Design the part that carries the feet of a glazing robot's two lift cylinders and passes their thrust into the chassis. There is one each side of the machine's middle, so 300 a year.

Measure y rearward from the front axle and z up from the floor. The part's inner face lies 40 mm from the middle, flat against the mast: a tube 80 wide and 160 deep with 16 mm corners, centred at y 1205 at z 410 and leaning back 7 degrees. A bulkhead's rear face stands at y 890, from z 120 to 535. A sole plate begins at y 1110, with its top at z 409.5. The deck's underside is at z 525.5.

The cylinder pin runs in a 50 mm round steel boss at y 940, z 170. Peak thrust is 33.4 kN on each part, mostly downward. Two 12 mm hoses cross at y 1058, z 350, 16 mm apart. The rear wheels sweep a 248 mm radius about y 1380, up to z 380. All neighbours are structural steel and never come apart.

The thrust arrives only 50 mm behind the bulkhead, so the plate works mainly in shear and can be flat. I laser-cut it from 12.7 mm S355 and weld it to its neighbours. The boss sits in a 50.4 mm hole, where 33.4 kN over 50 x 12.7 mm is 53 MPa.

The front edge runs 406 mm up the bulkhead, as far as the deck, which spreads the load along the weld. From the boss the lower edge climbs to y 1110, 22 mm short of the wheels' sweep, then steps onto the sole plate. The rear edge follows the mast's lean and stops about 9 mm before its rounded corner, so a fillet weld still has flat tube to sit on.

A 50 mm hole passes both hoses with room for their end fittings. The two lower corners away from the bulkhead are rounded to 30 mm.

The part in CadQuery (millimetres):

```python
"""Spine plate, drawn lying flat: x is the brief's y, y is the brief's z, and z runs through the thickness."""

import cadquery as cq

T5 = 4.76
T10 = 9.53
T12 = 12.7
BOSS_PLAY = 0.4  # a welded boss in its cut hole
TUB_REAR = 890
TUB_BOTTOM = 115
FLOOR = TUB_BOTTOM + T5
DECK_TOP = 535
SOLE = 400
DECK_UNDER = DECK_TOP - T10
SOLE_TOP = SOLE + T10
ARCH = (1110, 1210)  # the frame rises over the rear wheels between these
RAM_FOOT = (940, 170)
SPINE_GATE = (1058, 350)
RAM_BOSS_OUTSIDE = 50

plate = (
    cq.Workplane("XY")
    .polyline([(TUB_REAR, FLOOR), (985, FLOOR), (ARCH[0], 330), (ARCH[0], SOLE_TOP), (1260, SOLE_TOP), (1275, DECK_UNDER), (TUB_REAR, DECK_UNDER)])
    .close()
    .extrude(T12)
    .edges(
        cq.selectors.NearestToPointSelector((985, FLOOR, T12 / 2))
        + cq.selectors.NearestToPointSelector((ARCH[0], 330, T12 / 2))
    )
    .fillet(30)
    .faces(">Z")
    .workplane(origin=(0, 0, 0))
    .pushPoints([RAM_FOOT])
    .hole(RAM_BOSS_OUTSIDE + BOSS_PLAY)
    .pushPoints([SPINE_GATE])
    .hole(50)
)

result = plate
```
